- Closes a pool cleaner's oscillator chamber, leads water up to the hose swivel and carries three gear shafts. Datum: axle and swivel axis cross at 0; x along the axle, z up.
- Chamber rim at z 0: opening 60.8 x 80.8 mm below a 1 mm lead-in, walls 2.3 mm. Screws, 2.9 mm, at (±17, ±46.5) in bosses with 5 mm spigots 1.2 mm high.
- Upper half seats: 12 mm plug at -x, 16.5 mm bushing at +x.
- An 18 mm oscillator hub turns on the axle.
- Swivel: journal 41.9 mm at z 56, 20 mm long, tapering 1 degree downward; its flange rests at z 56.
- Shafts, 6 mm, along x. (y, z) and boss face: (35.5, -6.3) at x 44.2; (36.2, 26.7) and (0, 45) at x 41.2. A brace carries their outer ends, from x 62 (the lowest from x 63.3).
- Pegs sweep 17 to 24 mm round the top shaft, down to x 34.
- About 35 N a shaft; 10 mm bits pass; 40,000 a year.

Holding chamber, swivel and shafts in one moulding keeps the gear centres true without adjustment. ABS is stiff, stable and cheap, and no sun reaches it here.

Above the chamber, the waterway narrows smoothly from an oval of 52 x 73 mm to the round neck. The neck's bore is 42.2 mm at the top with 1 degree of draft. The journal has the same taper, which leaves 0.3 mm of play all the way.

A ribbed plate beside the neck carries the two upper shafts. Its face is at x 32.8, 1.2 mm clear of the pegs, and 12 mm bosses reach out from it. The lowest shaft sits on a lug that hangs beside the chamber. Each bore is 5.94 mm for a light press, 8.4 mm deep with a lead-in. A slide forms all three at once, so their spacing comes from one piece of steel.

The part in CadQuery (millimetres):

```python
"""Swivel housing. Closes the chamber, leads the water into the swivel and carries the shafts of the three wheels.
Z counts from 59 mm below the axle, so the brief's z 0 is z 59 here."""

import cadquery as cq
from math import acos, atan2, cos, degrees, hypot, radians, sin, tan

WALL, DRAFT = 2.5, 0.5
CLEAR_D = 3.2
CHAMBER_W, CHAMBER_L, CHAMBER_WALL, LEAD_IN = 60.8, 80.8, 2.3, 0.6
CAP_SCREWS = [(x, y) for x in (17, -17) for y in (46.5, -46.5)]
AXLE_D = 6
AXLE_Z = 59
PRESSED_D = AXLE_D - 0.06
BUSH_D = 16.5
BUSH_L = 8
PLUG_D = 12
FLANGE_X = 28.85
EAR_T, CAP_Z, NECK_Z, NECK_TOP, NECK_BORE, NECK_DRAFT = 3.5, 75, 95, 115, 42.2, 1
MODULE = 1.5
CLUTCH_TEETH, PINION_TEETH, WHEEL_TEETH, STEERING_TEETH = 14, 10, 34, 44
PINION_W = 8
END_PLAY = 0.3
CENTRE_X = 49.5
DRIVE_X = 57
DRIVE_ANGLE = -10
STEERING_Z, PLATE_X, LUG_X = 104, (30.2, 32.8), (33.3, 35.8)
SHAFT_DEPTH = 8.4
SHAFT_BOSS_D = 12
PLATE_RIBS = ((-7.5, 108), (10, 108), (32, 94))  # y and height
HUB_X = CENTRE_X - PINION_W
DRIVE_HUB_X = DRIVE_X - PINION_W - 4.5
BOSS_X, DRIVE_BOSS_X = HUB_X - END_PLAY, DRIVE_HUB_X - END_PLAY


def slope(height, angle=DRAFT):
    return height * tan(radians(angle))


def on_circle(r, angle):
    return cq.Vector(r * cos(radians(angle)), r * sin(radians(angle)))


def cone(d, z0, z1, draft=DRAFT):
    """A drafted post of diameter d at z0 that narrows toward z1."""
    height = abs(z1 - z0)
    return cq.Solid.makeCone(d / 2, d / 2 - slope(height, draft), height, cq.Vector(0, 0, z0), cq.Vector(0, 0, z1 - z0))


def rod(d, start, end):
    run = cq.Vector(*end) - cq.Vector(*start)
    return cq.Solid.makeCylinder(d / 2, run.Length, cq.Vector(*start), run)


def bore(d, z0, z1):
    return rod(d, (0, 0, z0), (0, 0, z1))


def across(y, z):
    """The place of a piece whose own Z runs along X."""
    return cq.Location(cq.Plane(origin=(0, y, z), xDir=(0, 1, 0), normal=(1, 0, 0)))


def rounded(width, length, r):
    return cq.Sketch().rect(width, length).vertices().fillet(r)


def shaft_seats():
    """Seats for the plug and the bushing: half in the chamber's rim, half in this part."""
    return [rod(d + 0.1, (side, 0, AXLE_Z), (side * (FLANGE_X + BUSH_L), 0, AXLE_Z)) for d, side in ((PLUG_D, -1), (BUSH_D, 1))]


def centre_axis():
    """Where the middle shaft's wheel meshes with the lowest shaft's pinion, and its pinion with the top shaft's wheel."""
    a, b = (MODULE * (PINION_TEETH + teeth) / 2 for teeth in (WHEEL_TEETH, STEERING_TEETH))
    span = STEERING_AT - DRIVE_AT
    angle = atan2(span.y, span.x) - acos((a * a + span.Length ** 2 - b * b) / (2 * a * span.Length))
    return DRIVE_AT + on_circle(a, degrees(angle))


AXLE_AT, STEERING_AT = cq.Vector(0, AXLE_Z), cq.Vector(0, STEERING_Z)
DRIVE_AT = AXLE_AT + on_circle(MODULE * (CLUTCH_TEETH + WHEEL_TEETH) / 2, DRIVE_ANGLE)
CENTRE_AT = centre_axis()
SHAFTS = ((DRIVE_AT, DRIVE_BOSS_X), (CENTRE_AT, BOSS_X), (STEERING_AT, BOSS_X))

neck = NECK_BORE / 2 - slope(NECK_TOP - NECK_Z, NECK_DRAFT)
cap = (
    cq.Workplane("XY", origin=(0, 0, AXLE_Z))
    .placeSketch(rounded(CHAMBER_W + 2 * CHAMBER_WALL, CHAMBER_L + 2 * CHAMBER_WALL, 3.7))
    .extrude(CAP_Z - AXLE_Z, taper=DRAFT)
)
shoulder = (
    cq.Workplane("XY", origin=(0, 0, CAP_Z))
    .ellipse(28, 38)
    .workplane(offset=NECK_Z - CAP_Z)
    .circle(neck + 2.8)
    .loft()
)
cap = cap.union(shoulder).union(cone(2 * neck + 5.6, NECK_Z, NECK_TOP, 0.7))

# ears for the screws
ears = (
    cq.Workplane("XY", origin=(0, 0, AXLE_Z))
    .pushPoints([(x, y * 0.95) for x, y in CAP_SCREWS])
    .slot2D(13.5, 9, 90)
    .extrude(EAR_T, taper=1)
)
cap = cap.union(ears)

# plate with bosses for the shafts; the lowest stands on a lug that hangs beside the chamber
outline = [
    (-14, AXLE_Z),
    (CENTRE_AT.x + 10, AXLE_Z),
    (CENTRE_AT.x + 9, CENTRE_AT.y + 8),
    (3, STEERING_Z + 10),
    (-9, STEERING_Z + 9),
    (-14, AXLE_Z),
]
plate = (
    cq.Workplane("YZ", origin=(PLATE_X[1], 0, 0))
    .placeSketch(cq.Sketch().polygon(outline).vertices("not <Y").fillet(6))
    .extrude(-2 * WALL)
)
drafted = (
    cq.Workplane("XZ")
    .polyline([
        (PLATE_X[0] + slope(50 - CENTRE_AT.y, 0.7), 50),
        (40, 50),
        (40, 120),
        (PLATE_X[0] + slope(120 - CENTRE_AT.y, 0.7), 120),
    ])
    .close()
    .extrude(100, both=True)
)
cap = cap.union(plate.intersect(drafted))
for y, top in PLATE_RIBS:
    rib = (
        cq.Workplane("XY", origin=(PLATE_X[0] - 5, y, CAP_Z - 1))
        .rect(12, 2.2)
        .extrude(top - CAP_Z, taper=DRAFT)
    )
    cap = cap.union(rib)

# the lug's flanks run from the corners of its root tangent to the round end
lug_r, half, rise = SHAFT_BOSS_D / 2 + 0.5, SHAFT_BOSS_D / 2 + 3, AXLE_Z - DRIVE_AT.y
touch = on_circle(lug_r, degrees(atan2(rise, half) - acos(lug_r / hypot(half, rise))))
lug = (
    cq.Workplane("YZ", origin=(LUG_X[1], DRIVE_AT.x, DRIVE_AT.y))
    .moveTo(-touch.x, touch.y)
    .threePointArc((0, -lug_r), (touch.x, touch.y))
    .lineTo(half, rise)
    .lineTo(half, rise + 3.5)
    .lineTo(-half, rise + 3.5)
    .lineTo(-half, rise)
    .close()
    .extrude(PLATE_X[1] - 0.5 - LUG_X[1])
)
relief = (
    cq.Workplane("XZ")
    .polyline([
        (LUG_X[0] - 10, AXLE_Z),
        (LUG_X[0], AXLE_Z),
        (LUG_X[0] + slope(15, 0.7), AXLE_Z - 15),
        (LUG_X[0] - 10, AXLE_Z - 15),
    ])
    .close()
    .extrude(100, both=True)
)
cap = cap.union(lug.cut(relief))

for (at, end), start in zip(SHAFTS, (LUG_X[1], PLATE_X[1], PLATE_X[1])):
    place = across(at.x, at.y)
    cap = (
        cap.union(cone(SHAFT_BOSS_D, start, end, 1).moved(place))
        .cut(bore(PRESSED_D, end - SHAFT_DEPTH, end).moved(place))
        .cut(cone(PRESSED_D + 2 * LEAD_IN, end, end - 1, 45).moved(place))
    )

# waterway
chamber = (
    cq.Workplane("XY", origin=(0, 0, AXLE_Z))
    .placeSketch(rounded(CHAMBER_W, CHAMBER_L, 1.5))
    .extrude(CAP_Z - WALL - AXLE_Z, taper=DRAFT)
)
funnel = (
    cq.Workplane("XY", origin=(0, 0, CAP_Z - WALL))
    .ellipse(26, 36.5)
    .workplane(offset=NECK_Z - CAP_Z + WALL)
    .circle(neck)
    .loft()
)
cap = cap.cut(chamber).cut(funnel).cut(cone(NECK_BORE, NECK_TOP, NECK_Z, NECK_DRAFT))
cap = cap.faces(">Z").edges(cq.selectors.RadiusNthSelector(0)).chamfer(0.6)
for seat in shaft_seats():
    cap = cap.cut(seat)
for x, y in CAP_SCREWS:
    place = cq.Location((x, y, 0))
    cap = cap.cut(cone(5.2, AXLE_Z, AXLE_Z + 1.3, 5).moved(place))
    cap = cap.cut(bore(CLEAR_D, AXLE_Z, AXLE_Z + EAR_T).moved(place))

result = cap
```
